Close the open end of a robot arm's joint. Behind the cover sit a driver board and its wiring, which must stay dry; the arm works in glasshouse sun and is wiped down.

Datum: the joint's axis as z; x toward the housing's side branch; z 0 on the branch's axis.

- The housing is 118 mm outside. Its rim is a plane that crosses the axis at z 34 and rises by 25° toward the branch. A foam seal lies on it and must be held at 1 mm.
- M3 threads stand at 48.5 mm radius: at 90° and 270° with their tops at z 29, at 180° with its top at z 6.
- The board is 82 mm across, its top at z 42. Leads rise to z 53 on the branch's side and to z 49 on the other.

We need 150 a year and can have simple aluminium moulds, but no slides.

The cap is moulded in ASA, which withstands sun better than ABS and needs no paint. At 150 a year a two-plate aluminium tool is justified. Without slides everything must draw along the axis, so walls, bosses and screw wells all have 0.7° of draft.

The wall is 2.5 mm. The top crosses the axis at z 61 and rises by 9° toward the branch, which clears the board's leads on both sides. Its edge has an 8 mm radius. At the rim's lowest point the outside matches the housing's 118 mm.

Three hollow bosses reach down to the threads. They seat on metal, so the screws cannot crush the seal, and the edge stops 1 mm above the rim. Each has a 3 mm floor under the screw's head and a 1.2 mm wall, thin enough to limit sink marks. The wells open at the top, so a long key reaches the screws from outside. But they stand inside the foam's ring: water left in a well can creep under a plain screw's head, through the 3.4 mm hole and out under the boss to the board. The cap is therefore held by M3 sealing screws, with an O-ring in a recess under a head of 5.5 mm that fits the 6 mm well. The ring seals on the boss's floor, which is moulded smooth and free of flash round the hole.

The model, in build123d:

```python
"""Large cap."""

import math
from functools import cache
from typing import NamedTuple
from build123d import *

CLEAR = {2.5: 2.9, 3: 3.4, 4: 4.5, 5: 5.5, 6: 6.6, 8: 9, 10: 11, 14: 15.5}  # clearance holes


class Collar(NamedTuple):
    """A link's end: it takes a spigot, clocked by a dowel and held by radial countersunk screws under a rubber band."""

    d: float
    bore: float
    depth: float
    way: float  # bore behind the shoulder
    band: float
    screw: float
    screw_l: float
    screws: int
    screw_at: float  # from the end face
    dowel: tuple  # diameter and length


class Drive(NamedTuple):
    """One size of joint. Its axis is z, the output looks down, the branch along +x."""

    name: str
    collar: Collar
    d: float
    wall: float
    face: float  # z of the housing's output face
    reach: float  # x of the branch's end
    rim: float  # z at which the slanted rim and the cap's top cross the axis
    top: float
    top_slope: float
    cap_wall: float
    cap_r: float
    cap_screw: float
    lug_r: float
    # What follows is inside
    gear_d: float
    gear_h: float
    gear_pcd: float
    gear_screws: int
    spline_screws: int
    gear_screw: float
    gear_screw_l: float
    spline_d: float
    spline_h: float
    spline_pcd: float
    spline_screw_l: float
    flex_d: float
    ring_d: float
    ring_h: float
    sleeve_d: float
    stator_d: float
    stator_h: float
    rotor_d: float
    rotor_bore: float
    bearing: tuple  # bore, outside, width, inner ring's outside
    shaft_bore: float
    wave_press: float
    seal: tuple  # shaft, outside, width
    tube_bearing: tuple  # as the rotor's
    tube_bore: float
    brake_d: float
    post_pcd: float
    lead_way: tuple  # the sleeve's hole that the stator's plug passes: radius and diameter
    board_d: float
    terminal_r: float
    lug_l: float
    socket_r: float
    phase_d: float

    @property
    def tube_d(self):
        return self.tube_bearing[0]

    @property
    def gear_top(self):
        return self.face + 1 + self.gear_screw + self.gear_h

    @property
    def seat(self):
        return self.gear_top + ADAPTER_T + SLEEVE_FLANGE_T

    @property
    def stator_z(self):
        return self.seat + 6

    @property
    def rear_bearing_z(self):
        return self.stator_z + self.stator_h + 5

    @property
    def end(self):
        return self.rear_bearing_z + self.bearing[2] + 4.5

    @property
    def shaft_top(self):
        return self.end + BRAKE_H + SEAM + ENCODER_T

    @property
    def board_z(self):
        return self.end + BRAKE_EAR_T + POST_L


LARGE_COLLAR = Collar(d=112, bore=96, depth=11, way=86, band=11, screw=4, screw_l=16, screws=8, screw_at=6, dowel=(4, 10))
LARGE = Drive("Large", LARGE_COLLAR, d=118, wall=5, face=-63, reach=74.5, rim=34, top=61, top_slope=9, cap_wall=2.5, cap_r=8, cap_screw=3, lug_r=48.5,
              gear_d=110, gear_h=30, gear_pcd=102, gear_screws=12, spline_screws=16, gear_screw=4, gear_screw_l=50, spline_d=85, spline_h=9, spline_pcd=77, spline_screw_l=25, flex_d=61,
              ring_d=88, ring_h=14, sleeve_d=82, stator_d=76, stator_h=20, rotor_d=52, rotor_bore=30, bearing=(25, 37, 7, 28.8), shaft_bore=18, wave_press=0.04,
              seal=(22, 28, 4), tube_bearing=(15, 21, 4, 17), tube_bore=13, brake_d=54, post_pcd=62, lead_way=(28.5, 15), board_d=82, terminal_r=28, lug_l=14, socket_r=31, phase_d=1.8)
SEAM = 0.5
RIM_SLOPE = 25
CAP_GAP = 1
LUG_ANGLES = (90, 180, 270)
CAP_FLOOR = 3  # the O-ring under each sealing screw's head seals on it
CAP_DRAFT = 0.7
ADAPTER_T = 4
SLEEVE_FLANGE_T = 3
BRAKE_H = 11
BRAKE_EAR_T = 3
POST_L = 16
ENCODER_T = 2.5


def polar(r, angle):
    return r * math.cos(math.radians(angle)), r * math.sin(math.radians(angle))


def chamfered(profile):
    """The points of a profile; a third number on a point is a chamfer there."""
    points = []
    for before, here, after in zip(profile[-1:] + profile[:-1], profile, profile[1:] + profile[:1]):
        if len(here) == 2:
            points.append(here)
            continue
        for other in (before, after):
            share = here[2] / math.dist(here[:2], other[:2])
            points.append((here[0] + share * (other[0] - here[0]), here[1] + share * (other[1] - here[1])))
    return points


def turn(profile, at=(Location(),), mode=Mode.ADD):
    """Revolves a profile of (radius, z) about the z axis of each place."""
    with BuildSketch(Plane.XZ) as section:
        Polygon(*chamfered(profile), align=None)
    solid = revolve(section.sketch, Axis.Z, mode=Mode.PRIVATE)
    add([place * solid for place in at], mode=mode)


def pins(d, points, z0, z1, plane=Plane.XY, mode=Mode.ADD):
    with BuildSketch(plane.offset(z0)) as circles:
        with Locations(*points):
            Circle(d / 2)
    extrude(circles.sketch, z1 - z0, dir=plane.z_dir, mode=mode)


def rim_plane(s):
    return Plane(Pos(0, 0, s.rim) * Rot(0, -RIM_SLOPE, 0))


def top_place(s):
    return Pos(0, 0, s.top) * Rot(0, -s.top_slope, 0)


def lugs(s):
    """Where the cap's screws stand: x, y and the top of each lug, just under the rim."""
    return [(x, y, round(s.rim + x * math.tan(math.radians(RIM_SLOPE)) - 5)) for x, y in (polar(s.lug_r, a) for a in LUG_ANGLES)]


@cache
def cap_dome(s, inset):
    """The cap's outside, or with an inset its inside. It has the barrel's size at the rim's lowest point."""
    low, lean = s.rim - s.d / 2 * math.tan(math.radians(RIM_SLOPE)), math.tan(math.radians(CAP_DRAFT))
    with BuildPart() as dome:
        turn([(0, -20), *[(s.d / 2 - inset - lean * (z - low), z) for z in (-20, s.top + 20)], (0, s.top + 20)], [Rot(0, 0, 180)])
        split(bisect_by=Plane(top_place(s)).offset(-inset), keep=Keep.BOTTOM)
        fillet(dome.faces().sort_by(Axis.Z)[-1].edges(), s.cap_r - inset)
    return dome.part


@cache
def cap_bosses(s):
    r, lean = s.cap_screw + 1.2, math.tan(math.radians(CAP_DRAFT))
    with BuildPart() as bosses:
        for x, y, z in lugs(s):
            turn([(0, z), (r, z), (r + lean * (s.top + 20 - z), s.top + 20), (0, s.top + 20)], [Pos(x, y)])
        split(bisect_by=Plane(top_place(s)).offset(0.5 - s.cap_wall), keep=Keep.BOTTOM)
    return bosses.part


@cache
def cap_pins(s, heads):
    """The room for the screws' heads, or for their shanks."""
    lean = math.tan(math.radians(CAP_DRAFT))
    with BuildPart() as room:
        for x, y, z in lugs(s):
            floor = z + CAP_FLOOR
            if heads:
                turn([(0, floor), (s.cap_screw, floor), (s.cap_screw + lean * (s.top + 20 - floor), s.top + 20), (0, s.top + 20)], [Pos(x, y)])
            else:
                pins(CLEAR[s.cap_screw], [(x, y)], z, floor)
    return room.part


@cache
def make_cap(s):
    with BuildPart() as cap:
        add(cap_dome(s, 0))
        add(cap_dome(s, s.cap_wall), mode=Mode.SUBTRACT)
        split(bisect_by=rim_plane(s).offset(CAP_GAP), keep=Keep.TOP)
        add(cap_bosses(s))
        add([cap_pins(s, True), cap_pins(s, False)], mode=Mode.SUBTRACT)
    return cap.part


result = make_cap(LARGE)
```
